Eight countersunk M3 screws sit in a circle round each wrist joint of a massage robot. They need a cover that keeps oil and gel out of the screw heads, wipes clean with alcohol, and comes off without tools when a joint is serviced.

The seat is a cylinder 74 mm across, plain but for a pin's slot, 3.1 mm wide, that runs through its wall from the near edge to 6 mm in. Measured from the edge next to the neighbouring joint, it is 8 mm wide, with the screws' centres at 4.5 mm. The heads are 6.7 mm across and lie 0.2 mm under the surface, in countersinks that are 7.1 mm across at the surface. At the far end of the seat the housing rises, or another ring follows.

At three of the four places the neighbouring body, 80 mm across, turns 1 mm away from the near edge, and the lip of a PTFE ring in its mouth, 75.5 mm across, turns only 0.4 mm away, so the cover must not creep that way; at the fourth a fixed rim 75 mm across meets that edge. It should look about level with that body. There is no load beyond wiping and handling. Each machine has four, which makes 1,200 a year.

A stretched rubber band needs no fixings and peels off by hand. Silicone stands oil and alcohol and keeps its spring, and at 1,200 a year a simple shut mould does the job.

The bore is moulded at 72.5 mm, 2 % under the 74 mm seat. That stretch alone holds the band in place. It is 9 mm wide, which puts about 0.9 mm of rubber on either side of the countersinks. They reach 4.5 + 3.56 = 8.06 mm from the near edge, and a band of 8 mm would narrow by 1 % to about 7.9 mm when stretched, which would leave a slit of about 0.1 mm open to oil and gel.

The housings' designer is asked to widen the seat from 8 to 9 mm; where another ring from the same mould follows, the two seats together grow from 16 to 18 mm. Band and seat must change together: on an 8 mm seat the band would stand out 0.9 mm and rub on the PTFE lip.

The outside is 79 mm at the edge next to the turning joint and 78 mm at the other, with a 1 mm round there. Stretched onto its seat it grows to about 80 mm, level with the neighbour. The section is about 3 mm thick, enough to bridge the sunk heads without showing them.

The model, in CadQuery:

```python
"""Small band. z = 0 is the face of the neighbouring joint; the band's near edge lies at z = -1 and its far edge at z = -10."""

import cadquery as cq

GAP = 1  # running gap between two links
branch = 74
band_d, band_w = 79, 9  # band and seat reach 0.9 past the countersinks
STRETCH = 0.98

result = (
    cq.Workplane("XZ")
    .polyline([
        (branch * STRETCH / 2, -GAP - band_w),
        ((band_d - 1) / 2, -GAP - band_w),
        (band_d / 2, -GAP),
        (branch * STRETCH / 2, -GAP),
    ])
    .close()
    .revolve(360, (0, 0, 0), (0, 1, 0))
    .faces("<Z")
    .edges(cq.selectors.RadiusNthSelector(-1))
    .fillet(1)
)
```
